A sensor pole on a boat swings with a horizontal rail and must latch in two positions, upright and 81 degrees aft. This part sits on the rail and gives the latch something to catch. One is needed a year.

Datum: the rail's axis, which is also the pivot.
- The rail is a 30 mm square T-slot profile, with an M6 slot nut in its underside. On the boat its ends are not free, so the part must go on from behind.
- The pole lies on the rail's front face, which must stay clear.
- A spring plunger stands straight above the pivot. Its 6 mm pin reaches down to 31 from the axis, and is lifted to 40.
- The plunger's fixed body ends 40 above the axis.
- The latched pole loads the part with up to 9.5 N m.
- The pin slides on the part during the swing. Salt spray.

The pin's travel sets the rim. At 38 mm radius the pin enters 7 mm, clears the rim by 2 when lifted, and the rim passes 2 below the plunger's body. The load then acts at about 34.5 mm: 9.5 / 0.0345 = 275 N.

Two notches lie 81 degrees apart. They are 7 wide, so the 6 mm pin drops in without aiming, and 11 deep, so it never touches the bottom. The rim between them is a plain arc for the pin to ride on.

The plate is 12 thick, twice the pin's width. Its jaws open to the front and slip over the rail from behind with 0.3 of play. They end 2 mm short of the rail's front face, clear of the pole. One M6 screw through the 5 mm lower jaw holds it.

Rim, notches and jaws must agree, so all three are milled from 6061 in one set-up. Hard anodising protects the rim from the sliding pin.

CAD program (CadQuery, mm):

```python
"""Index plate."""

import math
import cadquery as cq

EDGE_BREAK = 0.5
PROFILE = 30
HALF = PROFILE / 2
CLEARANCE = {2.5: 2.7, 3: 3.4, 4: 4.5, 5: 5.5, 6: 6.6, 8: 9}
POLE_SWING = 81
INDEX_R, INDEX_T, INDEX_NOSE, INDEX_END, INDEX_NOTCH, INDEX_JAW, INDEX_JAW_R = 38, 12, 13, -15, (7, 11), 30.3, 3
PLATE = 5  # thickness of the lower jaw, which the M6 screw goes through


def on_rim(angle):
    """The point of the rim at an angle in degrees."""
    return INDEX_R * math.cos(math.radians(angle)), INDEX_R * math.sin(math.radians(angle))


def index_plate():
    """Its x runs aft and its y up, from the pivot. The jaws take the rail; the latch pin rides on the rim from notch to notch."""
    low, (width, depth) = -HALF - PLATE, INDEX_NOTCH
    nose_angle = 90 + math.degrees(math.asin(INDEX_NOSE / INDEX_R))
    body = (
        cq.Workplane("XY")
        .moveTo(*on_rim(INDEX_END))
        .threePointArc(on_rim((INDEX_END + nose_angle) / 2), on_rim(nose_angle))
        .lineTo(-INDEX_NOSE, low)
        .lineTo(-low, low)
        .close()
        .extrude(INDEX_T / 2, both=True)
    )
    jaw = (
        cq.Workplane("XY")
        .box(PROFILE, INDEX_JAW, INDEX_T)
        .edges("|Z and >X")
        .fillet(INDEX_JAW_R)
        .translate((1, -HALF + INDEX_JAW / 2, 0))
    )
    notches = (
        cq.Workplane("XY")
        .polarArray(INDEX_R, 90 - POLE_SWING, POLE_SWING, 2)
        .slot2D(2 * depth, width)
        .extrude(INDEX_T / 2, both=True)
    )
    return (
        body.cut(jaw)
        .cut(notches)
        .edges("|Z")
        .filter(lambda e: abs(math.hypot(e.Center().x, e.Center().y) - INDEX_R) < 0.01)
        .fillet(EDGE_BREAK)
    )


screw_hole = cq.Workplane("XZ", origin=(0, -HALF, 0)).circle(CLEARANCE[6] / 2).extrude(PLATE)

result = index_plate().cut(screw_hole)
```
